Inside a clockwise drone blade, too thick at its root to be moulded in one go without voids, goes a core over which the outer skin of PA6-GF30 is then moulded. From the pivot outward, the finished blade is 15.7 mm thick and 48 wide at the root, 9.8 thick with a 110 mm chord at 160 mm, 4.4 thick at 570 and 2.2 at the tip, 737.5 mm out; a bronze bush 14 mm across and 16 long is pressed in at the pivot. The core must keep its place under the pressure of the second moulding, bond to the skin, and pass the blade's whole pull of 5.2 kN to the bush, which the skin doesn't touch, and 16,000 are needed a year.

The core should leave no thick lump in either shot and melt together with the skin, so it is injection-moulded in the same PA6-GF30.

It fills the middle third of the blade's thickness: 5.2 mm at the root, 3.3 mm at 160 mm. It ends at 570 mm, where the blade is only 4.4 mm thick and freezes soundly in one shot. At the root it stays 2.4 mm inside the outline, and farther out it covers the thick front part of the chord, so the skin wraps its edges.

Round the pivot a boss 19 mm across has the full 15.7 mm height. The second mould grips it there. Five pips, 3 mm across, reach both faces of the blade between 130 and 490 mm and keep the core from floating.

The eye is moulded with a web in the middle, which takes the gate. Drilling and reaming to 13.97 mm removes the web and leaves a press fit for the bush, with 2.5 mm of wall.

The model, in CadQuery:

```python
"""Blade core CW."""

import math
import cadquery as cq


def polar(r, angle):
    return r * math.cos(math.radians(angle)), r * math.sin(math.radians(angle))


ROTOR_D = 1575
PIVOT_R = 50
ROOT_R = 24
ROOT_T = 15.7
ROOT_BUSH = 14
BLADE_SPAN = ROTOR_D / 2 - PIVOT_R
BLADE_ROWS = [(28, 23, 46, 0, 14.7, 0, 0), (50, 23, 47, 1, 14.2, 0, 0.15), (75, 25, 56, 5, 13.5, 1, 0.55), (102, 29, 74, 11, 12, 4, 0.9),
              (130, 33, 98, 18, 10.5, 7, 1), (160, 35, 110, 19, 9.8, 8, 1), (200, 35, 108, 18, 9.4, 8, 1), (260, 33, 99, 16, 8.6, 7, 1),
              (330, 30, 89, 14, 7.7, 6, 1), (410, 26, 78, 12, 6.6, 5, 1), (490, 23, 68, 10, 5.5, 4, 1), (570, 19, 58, 9, 4.4, 3, 1),
              (640, 16, 49, 8, 3.5, 2.5, 1), (690, 12, 41, 7, 2.9, 2, 1), (720, 5, 31, 6, 2.5, 1, 1), (BLADE_SPAN, -8, 14, 6, 2.2, 0, 1)]
BLADE_EDGE, BLADE_CAMBER, ROOT_END = 1, 0.035, ROOT_R - 0.4
BLADE_CREST = 0.2  # of the chord: thickest near the nose, so that mass and stiffness lie close behind the lift and the blade keeps its pitch
BLADE_CORE = [(0.05, 0.95), (0.05, 0.95), (0.04, 0.92), (0.03, 0.7), (0.025, 0.6), (0.025, 0.58), (0.025, 0.57), (0.03, 0.55), (0.035, 0.52), (0.05, 0.46),
              (0.06, 0.4), (0.11, 0.31)]  # from and to, in chords, row by row
CORE_SHARE, CORE_INSET, CORE_BOSS, PIP_D = 1 / 3, 2.4, 19, 3
CORE_PIPS = [(4, 0.12), (4, 0.42), (6, 0.25), (8, 0.25), (10, 0.22)]  # row and share of the chord


def belt(*wheels):
    """The outline of a belt that runs anticlockwise round circles (x, y, radius)."""
    ways = [math.degrees(math.atan2(b[1] - a[1], b[0] - a[0]) - math.acos((a[2] - b[2]) / math.dist(a[:2], b[:2])))
            for a, b in zip(wheels, wheels[1:] + wheels[:1])]
    plan = cq.Workplane("XY")
    for k, (x, y, r) in enumerate(wheels):
        wrap = (ways[k] - ways[k - 1]) % 360
        turns = [polar(r, ways[k - 1] + wrap * f) for f in (0, 0.5, 1)]
        start, middle, end = [(x + dx, y + dy) for dx, dy in turns]
        plan = plan.lineTo(*start) if k else plan.moveTo(*start)
        plan = plan.threePointArc(middle, end)
    return plan.close()


def blade_point(row, u, side=0):
    """The point u of the chord behind the leading edge: on the upper face (1), the lower (-1) or the camber line (0)."""
    span, lead, chord, pitch, thick, high, foil = row
    inside = min(max(u, 0), 1)
    aerofoil = 0.5 * (inside / BLADE_CREST) ** 0.5 * ((1 - inside) / (1 - BLADE_CREST)) ** 2
    block = 0.5 * (1 - abs(2 * inside - 1) ** 3) ** 0.5
    half = (thick - BLADE_EDGE * BLADE_CREST) * (foil * aerofoil + (1 - foil) * block) + BLADE_EDGE / 2 * inside
    back, up = u * chord, 4 * foil * BLADE_CAMBER * chord * inside * (1 - inside) + side * half
    cos, sin = polar(1, pitch)
    return cq.Vector(span, lead - back * cos - up * sin, high - back * sin + up * cos)


def blade_section(row):
    chord = [(1 - math.cos(math.pi * k / 10)) / 2 for k in range(11)]
    points = [blade_point(row, u, 1) for u in chord[::-1]] + [blade_point(row, u, -1) for u in chord[1:]]
    return cq.Wire.assembleEdges([cq.Edge.makeSpline(points, parameters=list(range(len(points)))), cq.Edge.makeLine(points[-1], points[0])])


def core_root():
    """The blade root, moved inward by the inset. Its round end has a small flat for the skin's gate; the core's own gate is in its eye."""
    half = CORE_SHARE * ROOT_T / 2
    wheel = 4 - CORE_INSET
    return (
        belt((0, 0, ROOT_R - CORE_INSET), (30, 4 - ROOT_R, wheel), (30, ROOT_R - 4, wheel))
        .extrude(2 * half)
        .translate((0, 0, -half))
        .cut(cq.Workplane("XY", origin=(CORE_INSET - ROOT_END - 10, 0, 0)).box(20, 40, 20))
    )


def core_line(row, start, end, side=0):
    """From edge to edge of the blade's core, along one face or the camber line."""
    inner = [blade_point(row, start + k * (end - start), side * CORE_SHARE) for k in (0.06, 0.3, 0.62, 0.94)]
    return [blade_point(row, start), *inner, blade_point(row, end)]


def core_pips():
    """Pips that reach from the core to the faces of the blade."""
    blade = cq.Solid.makeLoft([blade_section(row) for row in BLADE_ROWS])
    return (
        cq.Workplane("XY", origin=(0, 0, -30))
        .pushPoints([blade_point(BLADE_ROWS[row], u).toTuple()[:2] for row, u in CORE_PIPS])
        .circle(PIP_D / 2)
        .extrude(60)
        .intersect(cq.Workplane(obj=blade))
    )


def core_body():
    sections = [cq.Wire.makePolygon(core_line(row, *reach, 1) + core_line(row, *reach, -1)[-2:0:-1], close=True)
                for row, reach in zip(BLADE_ROWS, BLADE_CORE)]
    boss = cq.Workplane("XY").circle(CORE_BOSS / 2).extrude(ROOT_T / 2, taper=1).mirror("XY", union=True)
    return cq.Workplane(obj=cq.Solid.makeLoft(sections, ruled=True)).union(core_root()).union(boss)


def make_blade_core_ccw():
    """The blade's first shot. Its eye and its pips hold it in the second mould."""
    # the drill takes the stub of the sprue with it
    bore = cq.Workplane("XY", origin=(0, 0, -ROOT_T)).circle((ROOT_BUSH - 0.03) / 2).extrude(2 * ROOT_T)
    return core_body().union(core_pips()).cut(bore)


result = make_blade_core_ccw().mirror("XZ")
```
